- Outer arm of a hand-guided lifting machine. It swings level about an upright elbow axis, the datum; x runs outward.
- Inner end: a solid steel block, made to suit, butts against it at x = -10 mm. A 150 mm flange on the elbow axis is welded on top.
- Outer end: a 57.15 mm square bearing housing centred at x = 1,470 mm. Side cheeks, 3 mm thick, carry the arm's sides on past it.
- Load: about 0.85 kN hangs at the housing. With the arm's own weight and an overhung console, the elbow end sees 1.5 kN m.
- A 20 mm hose conduit enters through the block, runs inside and must leave underneath before the housing, with a gentle bend. A clamp with one M5 screw holds it outside.
- Our mill takes nothing over 1.3 m.
- 30 a year; the operator pushes its mass all day.

Low weight and a way for the conduit both point to thin box tube. I choose S355, 63.5 x 88.9 mm with a 3.175 mm wall, the tall side upright. It weighs under 11 kg. At the elbow end 1.5 kN m gives about 66 MPa, and a 25 kg load at the tip bends it by about 1.2 mm.

The tube is 57.15 mm wide inside, the same as the bearing housing, so the cheeks continue its walls almost in line.

It is 1,451 mm long, too long for the mill, so both ends are plain saw cuts: one against the block, the other against the housing's face at x = 1,441 mm. Only drilling and tapping remain. A 44 mm hole in the underside, 230 mm before the swivel axis, lets the 20 mm conduit leave at a slant. The bending there is only about 0.3 kN m. An M5 thread 80 mm further out takes the clamp.

The model, in CadQuery:

```python
"""Forearm."""

import cadquery as cq

FORE = 1470
FORE_W = 63.5
FORE_H = 88.9
FORE_WALL = 3.175
FORE_R = 4.8
FORE_START = -10
FORE_SLOT = 230
FORE_HOLE = 44
TIP_W = 57.15


def box_section(w, h, wall, r, length, plane):
    outer = plane.rect(w, h).extrude(length).edges("|X").fillet(r)
    inner = plane.rect(w - 2 * wall, h - 2 * wall).extrude(length).edges("|X").fillet(r - wall)
    return outer.cut(inner)


FORE_END, FORE_CLAMP = FORE - TIP_W / 2, 150

tube = box_section(
    FORE_W, FORE_H, FORE_WALL, FORE_R, FORE_END - FORE_START, cq.Workplane("YZ", origin=(FORE_START, 0, 0))
)

# the conduit's way out, and its clamp
underside = cq.Workplane("XY", origin=(0, 0, -FORE_H / 2))
tube = tube.cut(underside.moveTo(FORE - FORE_SLOT, 0).circle(FORE_HOLE / 2).extrude(FORE_WALL))
tube = tube.cut(underside.moveTo(FORE - FORE_CLAMP, 17.5).circle(5 / 2).extrude(FORE_WALL))

result = tube
```
